Two steel gear discs in an oil bath lie 2 mm apart and must not rub on each other. They circle the same axis by 1 mm in opposite phase at 1,450 rpm, so their faces slide past each other at 0.3 m/s. Something has to keep them apart. On the axis a 30 mm steel collar fills the gap and spins at motor speed. The discs' bearings are 52 mm outside, plain disc face follows out to 62 mm diameter, and beyond that are holes with rollers whose nearest sides pass 32 mm from the axis. End loads are light. The gears need 240 a year.

A flat ring does this, loose on all sides. Phosphor bronze runs well against hard steel in oil and wears before the discs do. It comes as sheet, so the ring is laser-cut and tumbled to take off the burr.

At 1.5 mm thick it leaves 0.5 mm of end play in the gap for oil.

The bore is 30.3 mm, so the spinning collar centres the ring with 0.15 mm of play all round. Without that, the ring could drift into the rollers.

Outside it measures 60 mm. That carries it 4 mm past the bearings' edge, onto the plain face of the discs, and it ends where the roller holes come nearest in their orbit, 31 − 1 = 30 mm from the axis. Even with the play taken up, the rollers pass almost 2 mm clear of it.

CAD program (FreeCAD, mm):

```python
"""Disc spacer."""

import FreeCAD as App
import Part
from FreeCAD import Vector

ECCENTRIC_COLLAR = 30
SPACER = (ECCENTRIC_COLLAR + 0.3, 60, 1.5)  # the eccentric's collar centres it, clear of the drive rollers

inside, outside, thickness = SPACER
spacer = Part.makeCylinder(outside / 2, thickness).cut(Part.makeCylinder(inside / 2, thickness))

result = spacer
Part.show(result)
```
